- One of two toothed tracks on a robot's back, up which a like robot climbs from the floor.
- Datum: rear axle; x forward, z up.
- It lies on a springy sheet whose top is level at z 33.5 mm from x 115 back to x −10. The sheet then curves down through 42° over 36.9 mm and runs straight to the floor at z −26.4.
- The track begins at x 125. Clear slip tape, 0.1 mm thick and 44 mm long, goes under its rear end, so that it skids on the floor and doesn't tuck under when the robot backs down.
- Climbing wheels: 14 teeth on a 23.4 mm pitch radius, 10 mm wide. Gap bottoms are at 21.6 mm radius, rubber tips at 27 mm and 2.5 mm wide. They may wander 10 mm to either side.
- The wheels must mesh from the floor onward.
- Loads: 7 N shared by both tracks; up to 6 N along the track from each stalled wheel.
- 20 a year, and 20 more for the upper robots, whose sheets lie flatter.

The wheel sets the pitch: 2π x 23.4 / 14 = 10.5 mm. Twenty-four teeth make 252 mm, enough to run from the nose to the floor.

The strip is polyurethane, 70 Shore A, cast flat in an open tray. It takes its curve when it is bonded to the sheet, so one tray serves flat and steep ramps alike, and no second mould has to be paid for over 40 strips.

- Teeth are round-topped ribs, 5.5 mm wide and 6 mm high, with round gaps. On the level the crests carry the weight, but only just: midway between two crests the wheel sinks 0.56 mm, and its lowest tip stops 21.6 + 6 − 0.56 − 27 = 0.04 mm above the gap floor. Over the sheet's bend the crests spread, and there that tip rests on the gap floor. At about 2 N a wheel, rubber on rubber, this does no harm.
- The web is only 1.2 mm thick, so that the strip bends easily.
- The width is 30 mm: a 10 mm wheel and 10 mm of wander on each side.
- The last 50 mm stays unbonded. The floor bends it to about R150, so the wheels start up a slope of about 23° and not 42°.

The part in CadQuery (millimetres):

```python
"""The lower robot's rack, drawn as it lies on the sheet. For the flat casting, set line = [(RACK_L, 0)].

y = 0 is the strip's own middle, 45 mm to the side of the robot's.
"""

import math
import cadquery as cq

TEETH = 14
WHEEL_R = 27  # over the caps
CAP_D = 2.5  # half-round rubber cord
PITCH = 10.5
RACK_TEETH = 24
RACK_W, WEB = 30, 1.2
TOOTH_W, TOOTH_H = 5.5, 6
RACK_FRONT, FIRST_TOOTH = 125, 5  # its nose, and the first tooth behind the nose
BEND_X = -10  # where the tail leaves the level
TOE_L = 50  # left unbonded, so that the floor bends it in a wide arc, R150, in which the wheels still mesh
SLIP_T = 0.1
BACKING_T = 0.5
FORM_R, FORM_SLOPE = 47, 45
LEADER_SLOPE = 42
POST_TOP = 33
TIP_R = WHEEL_R - CAP_D / 2
AXLE_Z = TIP_R * math.cos(math.pi / TEETH) + CAP_D / 2  # standing on two teeth
RACK_Z, RACK_L = POST_TOP + BACKING_T, RACK_TEETH * PITCH
CREST_L = FORM_R * math.radians(FORM_SLOPE)


def sin(degrees):
    return math.sin(math.radians(degrees))


def cos(degrees):
    return math.cos(math.radians(degrees))


def along(line, s, above=0):
    """x, z and slope at s behind the rack's nose, and so far above its underside."""
    x, z, slope = RACK_FRONT, RACK_Z, 0
    for length, turn in line:
        run = min(s, length)
        swing = turn * run / length
        chord = 2 * run / math.radians(swing) * sin(swing / 2) if swing else run
        x, z = x - chord * cos(slope + swing / 2), z - chord * sin(slope + swing / 2)
        slope, s = slope + swing, s - run
    return x - above * sin(slope), z + above * cos(slope), slope


def rack_line(slope, axle_z, pitch):
    """Level, crest, ramp and toe. The toe is bent up just so far that its tip lies on the floor."""
    level = RACK_FRONT - BEND_X
    bonded = [(level, 0), (CREST_L, slope), (RACK_L - level - CREST_L - TOE_L, 0)]
    least, most = 0, slope
    while most - least > 1e-6:
        turn = (least + most) / 2
        x, z, _ = along([*bonded, (TOE_L, -turn)], RACK_L, -SLIP_T)
        least, most = (turn, most) if axle_z + x * sin(pitch) + z * cos(pitch) < 0 else (least, turn)
    return [*bonded, (TOE_L, -most)]


LEADER_LINE = rack_line(LEADER_SLOPE, AXLE_Z, 0)
line = LEADER_LINE

flank = (WEB + (PITCH - TOOTH_W) / 2, WEB + TOOTH_H - TOOTH_W / 2)  # its foot and its head
root_r = (PITCH - TOOTH_W) / 2


def on_tooth(k, ahead, height):
    x, z, slope = along(line, FIRST_TOOTH + k * PITCH, height)
    return x + ahead * cos(slope), z + ahead * sin(slope)


# The underside, from nose to tail
strip = cq.Workplane("XZ").moveTo(*along(line, 0)[:2])
reached = 0
for length, turn in line:
    middle, last = (along(line, s)[:2] for s in (reached + length / 2, reached + length))
    strip = strip.threePointArc(middle, last) if turn else strip.lineTo(*last)
    reached += length

# The teeth, from tail to nose
strip = strip.lineTo(*along(line, RACK_L, WEB)[:2])
strip = strip.radiusArc(on_tooth(RACK_TEETH - 1, -TOOTH_W / 2, flank[0]), -root_r)
for k in reversed(range(RACK_TEETH)):
    strip = (
        strip.lineTo(*on_tooth(k, -TOOTH_W / 2, flank[1]))
        .threePointArc(on_tooth(k, 0, WEB + TOOTH_H), on_tooth(k, TOOTH_W / 2, flank[1]))
        .lineTo(*on_tooth(k, TOOTH_W / 2, flank[0]))
    )
    if k:
        root = along(line, FIRST_TOOTH + (k - 0.5) * PITCH, WEB)[:2]
        strip = strip.threePointArc(root, on_tooth(k - 1, -TOOTH_W / 2, flank[0]))
strip = strip.radiusArc(along(line, 0, WEB)[:2], -root_r).close()

result = strip.extrude(RACK_W / 2, both=True)
```
